- Carries a cable swivel and a signal lamp on top of a robot's outer arm, and closes the cover's window from inside.
- Datum: elbow axis, x toward the elbow's far side, nose toward -x.
- Swivel, on the axis: M36 thread, 41 mm hexagon above, lock nut of the same size below.
- Lamp: M16 thread, 20 mm collar, in the same window.
- Window in the cover: 30 mm radius round the axis, running on 60 mm wide to x -52. The cover's roof passes 1.5 mm above the plate.
- Two legs below, with M3 threads at x ±9, y ±31.5.
- Load: about 10 N sideways from a swinging cable tube.
- Visible through the window. 800 a year.

The load is light and everything lies in one plane, so this is a flat blank, laser cut from 3 mm S235 and powder coated.

Its outline follows the window with an overlap: 40 mm radius against 30, and a straight front at x -55 against -52. Nobody can look or reach past it into the arm.

The swivel's hole is 36.4 mm, just over its thread. The lamp's hole, 16.4 mm, is at x -39. There the lamp's collar stays 5 mm clear of the hexagon's corners and 3 mm inside the window's front edge.

The leg screws lie partly under the cover's roof, with only 1.5 mm above the plate. Raised heads would touch, so the four M3 holes are countersunk, which the 3 mm sheet is thick enough to take.

The part in CadQuery (millimetres):

```python
"""Swivel plate."""

import cadquery as cq

CLEAR = {2.5: 2.9, 3: 3.4, 4: 4.5, 5: 5.5, 6: 6.6, 8: 9}
SINK = 2.24  # ISO 10642 head, in thread diameters


def grid(dx, dy, x=0, y=0):
    """The four corners of a rectangle about x, y."""
    return [(x + i * dx / 2, y + j * dy / 2) for i, j in ((-1, -1), (1, -1), (1, 1), (-1, 1))]


SWIVEL_THREAD = 36
PLATE_CORNER = 4
SWIVEL_PLATE_T = 3
SWIVEL_PLATE_R = 40
SWIVEL_PLATE_FRONT = -55
LAMP_AT = (-39, 0)
LAMP_THREAD = 16
LEG_HEAD_SCREWS = grid(18, 63)


def swivel_plate_blank():
    return (
        cq.Workplane("XY")
        .moveTo(0, -SWIVEL_PLATE_R)
        .threePointArc((SWIVEL_PLATE_R, 0), (0, SWIVEL_PLATE_R))
        .lineTo(SWIVEL_PLATE_FRONT, SWIVEL_PLATE_R)
        .lineTo(SWIVEL_PLATE_FRONT, -SWIVEL_PLATE_R)
        .close()
        .extrude(SWIVEL_PLATE_T)
        .edges("|Z")
        .edges("<X")
        .fillet(PLATE_CORNER)
    )


plate = (
    swivel_plate_blank()
    .faces(">Z")
    .workplane(origin=(0, 0, SWIVEL_PLATE_T))
    .pushPoints([(0, 0)])
    .hole(SWIVEL_THREAD + 0.4)
    .pushPoints([LAMP_AT])
    .hole(LAMP_THREAD + 0.4)
    .pushPoints(LEG_HEAD_SCREWS)
    .cskHole(CLEAR[3], SINK * 3, 90)
)

result = plate
```
